A folding carrying handle needs a link between its hinge and its grip, one at each end. Measure from the cassette's centre plane, along the hinge axis.

The hinge bush has a 5 mm bore from 129 to 134 mm out, and its flange faces outward. The grip's axis is parallel, 48 mm away. Its end face is 133 mm out and has a socket 8.05 mm wide and 12.5 mm deep; a 2.5 mm pin crosses it 127.5 mm out, square to the plane through both axes. The link must pass through a gap between 134 and 168 mm out and stay within 6 mm of the hinge axis in height when folded. It should slide into bush and socket in one inward push.

Lifting puts 135 N on each link, with the handle upright. Wiped with isopropanol. 3,000 a year.

Both ends must point inward, so a U bent from one rod does it with no joints. I use 8 mm stainless 304, which fits the socket and needs only passivating.

The long side stands 152 mm out, with 12 mm centreline bends. That leaves room in the gap to start the 11.5 mm inward push. The bush's middle is 131.5 mm out, so lifting bends that side with 135 N × 20.5 mm = 2.8 N·m, or 55 MPa; annealed 304 yields at about 200 MPa.

One end is milled to a 4.95 mm spigot, 7 mm long. It passes right through the bush, and its shoulder leaves 0.5 mm of end play at the flange. Even loaded at the bush's far end it sees only about 62 MPa. The other end enters the grip 11 mm and is cross-drilled 2.5 mm for the pin. A 0.5 mm chamfer leads the spigot in.

The model, in OpenSCAD:

```openscad
// Handle arm.

$fn = 96;
eps = 0.01;

EDGE_R = 0.5;  // chamfer at the spigot's tip
BRIDGE_X = 191;
RIB_SPAN = 62;
PORT_X = [BRIDGE_X - RIB_SPAN / 2, BRIDGE_X + RIB_SPAN / 2];
RIB_END = 133;
HINGE_X = 208;  // over the centre of mass of the full cassette
ARM_D = 8;
ARM_Y = 152;
ARM_R = 12;
REACH = HINGE_X - PORT_X[0];
BUSH_BORE = 5;
FLANGE_T = 1;
SPIGOT_D = BUSH_BORE - 0.05;
SPIGOT_L = 7;
END_PLAY = 0.5;
IN_GRIP = 11;
ARM_TIP = RIB_END + FLANGE_T + END_PLAY - SPIGOT_L;
GRIP_PIN_D = 2.5;
GRIP_PIN_Y = RIB_END - IN_GRIP / 2;

BEND_Y = ARM_Y - ARM_R;  // where the legs run into the bends


module bend() {
    rotate_extrude(angle = 90)
        translate([ARM_R, 0])
            circle(d = ARM_D);
}

// leg with the chamfered spigot at its tip
module spigot_leg() {
    length = BEND_Y - ARM_TIP + eps;
    translate([0, ARM_TIP, 0])
        rotate([-90, 0, 0])
            rotate_extrude()
                polygon([
                    [0, 0],
                    [SPIGOT_D / 2 - EDGE_R, 0],
                    [SPIGOT_D / 2, EDGE_R],
                    [SPIGOT_D / 2, SPIGOT_L],
                    [ARM_D / 2, SPIGOT_L],
                    [ARM_D / 2, length],
                    [0, length]
                ]);
}

// leg that sits in the grip, cross-drilled for the pin
module grip_leg() {
    grip_end = RIB_END - IN_GRIP;
    difference() {
        translate([REACH, grip_end, 0])
            rotate([-90, 0, 0])
                cylinder(d = ARM_D, h = BEND_Y - grip_end + eps);
        translate([REACH, GRIP_PIN_Y, 0])
            cylinder(d = GRIP_PIN_D, h = ARM_D + 2, center = true);
    }
}

module arm() {
    union() {
        spigot_leg();
        translate([ARM_R, BEND_Y, 0])
            rotate([0, 0, 90])
                bend();
        translate([ARM_R - eps, ARM_Y, 0])
            rotate([0, 90, 0])
                cylinder(d = ARM_D, h = REACH - 2 * ARM_R + 2 * eps);
        translate([REACH - ARM_R, BEND_Y, 0])
            bend();
        grip_leg();
    }
}

arm();
```
